This is the fixed axle of a rubber impression roller in a small card printer. The roller turns on it through a brass tube of 6.5 mm bore, 97 mm long, which must stay central with about 0.2 mm of play at each end. The axle lies in slots in two steel side walls, 1.21 mm thick, whose outer faces are 60 mm either side of the centre. The slots are 5.4 mm wide, except for one upper corner that lets a 6.35 mm rod through endwise. Once seated, the axle must not wander sideways. Users lift it out of its seats by its ends, with their fingers. A crank sweeps past 68.3 mm from the centre on one side. The roller is pressed down with 30 N, spread along its length. We need 12,000 a year.

A 6.35 mm rod passes the slots' corner and runs in the 6.5 mm tube with 0.15 mm clearance. Even with all 30 N at mid-span the moment is 30 × 119 / 4 = 890 N mm, which gives 35 MPa.

Two necks, 5.1 mm in diameter and 2 mm wide, lie at the walls. They drop into the 5.4 mm slots, and the full diameter on either side stops the axle sliding out. Two narrower grooves, 5.6 mm in diameter and centred 49 mm from the middle, take bought crescent rings that keep the tube central.

The length is 130 mm. Each end stands 5 mm outside its wall for the fingers, which leaves about 3 mm to the crank on its side.

The blank is cut from C10C wire and chamfered in the heading die. The necks and grooves are then rolled, which removes no metal and leaves smooth bearing surfaces. It is nickel plated.

The model, in CadQuery:

```python
"""Roller shaft."""

import cadquery as cq

FRAME_W = 120
FRAME_T = 1.21
WALL_Y = FRAME_W / 2
ROD_D = 6.35
CHAMFER = 0.4
PLAY = 0.2
ROLLER_CORE_L = 97
RING_T = 0.64
RING_GROOVE_D = 5.6
RING_GROOVE_W = 0.74
RING_Y = ROLLER_CORE_L / 2 + PLAY + RING_T / 2
ROLLER_SHAFT_L, NECK_D, NECK_W = 130, 5.1, 2
NECK_Y = WALL_Y - FRAME_T / 2
ROLLER_GROOVES = [(NECK_D, NECK_W, NECK_Y), (RING_GROOVE_D, RING_GROOVE_W, RING_Y)]
NEAR, FAR = -1, 1
SIDES = (NEAR, FAR)

shaft = (
    cq.Workplane("XY")
    .cylinder(ROLLER_SHAFT_L, ROD_D / 2)
    .edges("%CIRCLE")
    .chamfer(CHAMFER)
)
for d, width, y in ROLLER_GROOVES:
    grooves = (
        cq.Workplane("XZ")
        .pushPoints([((d + ROD_D) / 2, side * y) for side in SIDES])
        .rect(ROD_D, width)
        .revolve(360, (0, 0), (0, 1))
    )
    shaft = shaft.cut(grooves)

result = shaft
```
